An ultrasonic sensor looks sideways through the skin of a cleaning robot, and this part holds it and closes the opening around it. Seen from the opening's centre, the opening is 92 × 54 mm with 16 mm corners in a 3 mm plastic wall. The wall leans in by 2.5 degrees, is straight at the rear, and from 23 mm behind the centre forward it curves inward with a radius of about 122 mm. The sensor has two barrels, 22 mm across, 11.7 mm long and 15 mm to either side of the centre, on a body of 56 × 26 mm; it weighs 22 g. Splashes and passing trolleys are the only loads. Production is 4,000 a year.

The face has to follow a skin that leans and curves, which a cut sheet can't do, so the plate is moulded in PC-ABS like a piece of the skin itself. It lies flush, with a gap of about 1 mm above and below.

A flange about 2 mm thick reaches nearly 4 mm past the opening behind the wall. It gives the adhesive its area. A knock from outside pulls on this bond, but the flush face leaves little to catch. The face is hollowed to 2.5 mm to keep the wall even.

Two sleeves lead back 16.5 mm. The sensor's body stops on their ends and is glued to them, since nothing else keeps it from sliding back out. This puts its faces 2 to 5 mm behind the curved skin, where a trolley can't scrape them. The bores taper by one degree, for the mould and so that the 22 mm barrels slide in freely and fit closely at the front.

CAD program (build123d, mm):

```python
"""Right flank plate."""

import math
from collections import namedtuple
from functools import cache
from build123d import *

SIDES = (-1, 1)
WALL, THIN, SEAM = 3, 2.5, 0.6
Plan = namedtuple("Plan", "half taper rear rear_bow rear_corner front front_bow front_corner")
LIME = Plan(243.5, 0.6, -205, 1000, 116, 338, 750, 125)
GREY = Plan(239.3, -0.6, -200, 1000, 112, 334, 750, 125)
LEAN = ((100, -1), (380, 11), (660, 38))  # height, and how far the skin has leant in there
SONAR_Z, SONAR_Y, SONAR_X, SONAR_PITCH, SONAR_D, SONAR_PLATE = 246, 222, 128, 30, 22, (92, 54, 16)
SONAR_DEEP, REAR_SONAR_Y, FLANK_END = 16.5, -69, 199


def shape(*corners):
    """A closed outline through (u, v) or (u, v, radius)."""
    points, runs = [Vector(c[0], c[1]) for c in corners], []
    for k, corner in enumerate(corners):
        p, r = points[k], corner[2] if len(corner) > 2 else 0
        a, b = (points[k - 1] - p).normalized(), (points[(k + 1) % len(points)] - p).normalized()
        half = math.acos(max(-1, min(1, a.dot(b)))) / 2
        runs.append((p + a * (r / math.tan(half)), p + (a + b).normalized() * (r / math.sin(half) - r), p + b * (r / math.tan(half))) if r > 0 else (p,))
    edges = []
    for run, after in zip(runs, runs[1:] + runs[:1]):
        edges += [Edge.make_three_point_arc(*run)] if len(run) == 3 else []
        edges += [Edge.make_line(run[-1], after[0])] if (after[0] - run[-1]).length > 1e-6 else []
    face = Face(Wire(edges))
    return face if face.normal_at().Z > 0 else shape(*corners[::-1])


def rect(u0, u1, v0, v1, r=0):
    return shape((u0, v0, r), (u1, v0, r), (u1, v1, r), (u0, v1, r))


def oblong(w, h, r=0, at=(0, 0), grow=0):
    return rect(at[0] - w / 2 - grow, at[0] + w / 2 + grow, at[1] - h / 2 - grow, at[1] + h / 2 + grow, r and r + grow)


def disc(d, at=(0, 0)):
    return Face(Wire.make_circle(d / 2, Plane((*at, 0))))


PLANES = {"x": Plane.YZ, "y": Plane.XZ, "z": Plane.XY}  # sketches are in (y, z), (x, z) and (x, y)


def prism(face, on, a, b, draft=0):
    """The sketch drawn out from a to b along an axis, or along a plane's normal; it narrows toward b."""
    plane, sign = (PLANES[on], -1 if on == "y" else 1) if isinstance(on, str) else (on, 1)
    start, way = face.moved(plane.offset(a * sign).location), plane.z_dir * ((b - a) * sign)
    start = start if start.normal_at().dot(way) > 0 else -start
    return Solid.extrude_taper(start, way, draft) if draft else Solid.extrude(start, way)


def pad(faces, on, a, b, draft=0, mode=Mode.ADD):
    add([prism(face, on, a, b, draft) for face in (faces if isinstance(faces, list) else [faces])], mode=mode)


def pocket(faces, on, a, b, draft=0):
    pad(faces, on, a, b, draft, Mode.SUBTRACT)


def cut(solids):
    add(solids, mode=Mode.SUBTRACT)


def plan(p, inset=0):
    """The outline p, drawn in by inset."""
    out = Vector(math.cos(math.radians(p.taper)), -math.sin(math.radians(p.taper)))
    ends = []
    for way, tip, bow, r in ((-1, p.rear, p.rear_bow, p.rear_corner), (1, p.front, p.front_bow, p.front_corner)):
        hub = Vector(0, tip - way * bow)
        aside = p.half * out.X - r - hub.dot(out)
        centre = hub + out * aside + Vector(-out.Y, out.X) * (way * math.sqrt((bow - r) ** 2 - aside ** 2))
        ray = (centre - hub).normalized()
        ends.append(([centre + v.normalized() * (r - inset) for v in (ray, ray + out, out)], Vector(0, tip - way * inset)))
    (rear, tail), (front, nose) = ends
    rear_left, front_left = ([Vector(-v.X, v.Y) for v in corner] for corner in (rear, front))
    arc, line = Edge.make_three_point_arc, Edge.make_line
    return Face(Wire([arc(rear_left[0], tail, rear[0]), arc(*rear), line(rear[2], front[2]), arc(*front[::-1]),
                      arc(front[0], nose, front_left[0]), arc(*front_left), line(front_left[2], rear_left[2]), arc(*rear_left[::-1])]))


def lofted(sections, ruled=False):
    return Solid.make_loft([face.outer_wire().moved(Pos(0, 0, z)) for z, face in sections], ruled)


def lean(z):
    return sum(v * math.prod((z - b) / (a - b) for b, _ in LEAN if b != a) for a, v in LEAN)


@cache
def hull(p, inset=0):
    return lofted([(z, plan(p, inset + by)) for z, by in LEAN])


def facing(x, y, z, out):
    """The plane that touches the leaning skin there: u level, v upward."""
    return Plane((x, y, z), (-out[1], out[0], 0), (*out, lean(z + 0.5) - lean(z - 0.5)))


def on_flank(side, y, z, p=GREY):
    a = math.radians(p.taper)
    return facing(side * (p.half + y * math.tan(a) - lean(z)), y, z, (side * math.cos(a), -math.sin(a)))


def on_corner(side, y, z):
    """The same, a little way into the front corner."""
    flank, r = on_flank(side, FLANK_END, z), GREY.front_corner - lean(z)
    turn = math.asin((y - FLANK_END) / r)
    return facing(flank.origin.X - side * r * (1 - math.cos(turn)), y, z, (side * math.cos(turn), math.sin(turn)))


def on_front(x, z):
    r = GREY.front_bow - lean(z)
    y = math.sqrt(r * r - x * x)
    return facing(x, GREY.front - GREY.front_bow + y, z, (x / r, y / r))


SONARS = [on_corner(side, SONAR_Y, SONAR_Z) for side in SIDES] + [on_front(side * SONAR_X, SONAR_Z) for side in SIDES] + [on_flank(1, REAR_SONAR_Y, SONAR_Z, LIME)]


def sonar_plate(seat, p=GREY):
    """A flush plate with a flange behind the skin, and two sleeves."""
    skin = lambda inset: hull(p, inset).moved(seat.location.inverse())
    eyes = [(s * SONAR_PITCH / 2, 0) for s in SIDES]
    with BuildPart() as part:
        add(prism(oblong(*SONAR_PLATE, grow=-SEAM), "z", -28, 2, 1) & skin(0))
        add(prism(oblong(*SONAR_PLATE, grow=4), "z", -28, 2, 1) & skin(WALL + 0.05))
        with BuildPart(mode=Mode.SUBTRACT):
            add(skin(5))
            add(prism(oblong(*SONAR_PLATE, grow=-3), "z", -28, 2, 1) & skin(THIN))
            pocket([disc(SONAR_D + 4.5, at) for at in eyes], "z", 2, -SONAR_DEEP, 1)
        pocket([disc(SONAR_D + 0.44, at) for at in eyes], "z", -SONAR_DEEP, 2, 1)
        cut(prism(oblong(8, 1.5, 0, (0, -22)), "z", -5, 2) - skin(1))
    return part.part


@cache
def make_right_flank_plate():
    return sonar_plate(SONARS[1])


result = make_right_flank_plate()
```
